A crawler's front and rear wheels are linked by spur gears in a greased chamber, and this is the gear on each 15 mm axle. It sits between the inner ring of a 15 x 24 mm bearing, whose face is the datum, and an axle collar 12 mm further out. A 5 x 5 x 12 mm key fills that length and stands 2 mm out of the shaft. The next gear has 39 teeth of module 1, lies 38 mm away, and has its teeth from 2.5 to 9 mm. For the first 2 mm the housing bore is only 24 mm; from there to 11 mm there is 21 mm of radius, and then a 27 mm bore. The bearing's inner ring is 17.9 mm across and only it may be touched. Peak torque is 11 N m either way. Make 800 a year.

A 38 mm centre distance against 39 teeth gives 37 teeth of module 1. At 11 N m the tooth force is 11 / 0.0185 = 595 N. Over a 6.5 mm face that is about 240 MPa at the root, which asks for hardened steel, so the gear is 42CrMo4, turned, broached, hobbed and hardened, with its bore ground to 15.02 mm.

The hub fills the 12 mm between bearing and collar, so the gear needs no clip. At 23 mm across it enters the 24 mm housing bore with 0.5 mm all round. It leaves 1.4 mm at the corners of the keyway, which is cut to 9.8 mm from the centre. The key's straight 7 mm carries 1,467 N on 14 mm2, about 105 MPa.

On the bearing's side a raised ring 17.8 mm across and 0.3 mm high touches the inner ring alone. Without it the hub's face would rub on the outer ring.

The model, in build123d:

```python
"""Axle gear. z runs outward along the axle, and the bearing's face, the brief's datum, lies at z = 40."""

import math
from build123d import *

MODULE = 1
AXLE_TEETH = 37
GEAR_Y = 42.5
GEAR_W = 6.5
AXLE_D = 15
AXLE_KEY, KEY_W = (40, 52), 5  # DIN 6885 A 5 x 5 x 12


def sin(a):
    return math.sin(math.radians(a))


def cos(a):
    return math.cos(math.radians(a))


def polar(r, a, about=(0, 0)):
    return (about[0] + r * cos(a), about[1] + r * sin(a))


def top(z):
    return Plane.XY.offset(z)


def outline(points):
    """A face through corners (x, y) or (x, y, radius)."""
    with BuildSketch() as s:
        with BuildLine():
            Polyline(*[p[:2] for p in points], close=True)
        make_face()
        for x, y, r in (p for p in points if len(p) > 2):
            fillet(s.vertices().sort_by_distance((x, y, 0))[0], r)
    face = s.sketch.face()
    return face if face.normal_at().Z > 0 else -face


def pocket(plane, face, depth):
    extrude(plane * face, depth, dir=-plane.z_dir, mode=Mode.SUBTRACT)


def turned(profile):
    """A solid about z from a half section of (r, z)."""
    with BuildPart() as p:
        revolve(Plane.XZ * outline(profile), Axis.Z)
    return p.part


def flank(module, teeth, count=3):
    """(radius, half angle) up one involute flank of 20 degrees, thinned for backlash."""
    pitch = module * teeth / 2
    base, root, tip = pitch * cos(20), pitch - 1.25 * module, pitch + module
    involute = lambda r: math.degrees(math.tan(a := math.acos(min(base / r, 1))) - a)
    half = math.degrees((math.pi / 2 - 0.08) * module / 2 / pitch) + involute(pitch)
    return [(r, half - involute(r)) for r in (root + (tip - root) * k / (count - 1) for k in range(count))]


def gear_face(module, teeth):
    """Spur teeth; one points along x."""
    side, step = flank(module, teeth), 360 / teeth
    (root, foot), (tip, land) = side[0], side[-1]
    edges = []
    for a in (k * step for k in range(teeth)):
        edges += [Edge.make_three_point_arc(*[polar(r, a - h) for r, h in side]), Edge.make_line(polar(tip, a - land), polar(tip, a + land)),
                  Edge.make_three_point_arc(*[polar(r, a + h) for r, h in side[::-1]]), Edge.make_line(polar(root, a + foot), polar(root, a + step - foot))]
    return Face(Wire(edges))


def tip_r(module, teeth):
    return module * (teeth / 2 + 1)


def cut_teeth(module, teeth, z0, z1):
    pocket(top(z1), (Face(Wire.make_circle(tip_r(module, teeth) + 1)) - gear_face(module, teeth)).face(), z1 - z0)


def block(x0, x1, y0, y1):
    return outline([(x0, y0), (x1, y0), (x1, y1), (x0, y1)])


def keyway(width, to):
    return block(-width / 2, width / 2, -to, 0)


AXLE_KEYWAY = (KEY_W + 0.02, AXLE_D / 2 + 2.3)


def gear_blank(module, teeth, z0, z1):
    return [(tip_r(module, teeth), z0), (tip_r(module, teeth), z1)]


def axle_gear_profile(bore=AXLE_D + 0.02):
    r, hub, (z0, z1) = bore / 2, 11.5, AXLE_KEY
    return [(r + 0.3, z0), (8.9, z0), (8.9, z0 + 0.3), (hub, z0 + 0.3), (hub, GEAR_Y), *gear_blank(MODULE, AXLE_TEETH, GEAR_Y, GEAR_Y + GEAR_W), (hub, GEAR_Y + GEAR_W), (hub, z1),
            (r + 0.3, z1), (r, z1 - 0.3), (r, z0 + 0.3)]


with BuildPart() as p:
    add(turned(axle_gear_profile()))
    cut_teeth(MODULE, AXLE_TEETH, GEAR_Y, GEAR_Y + GEAR_W)
    pocket(top(AXLE_KEY[1]), keyway(*AXLE_KEYWAY), AXLE_KEY[1] - AXLE_KEY[0])

result = p.part
```
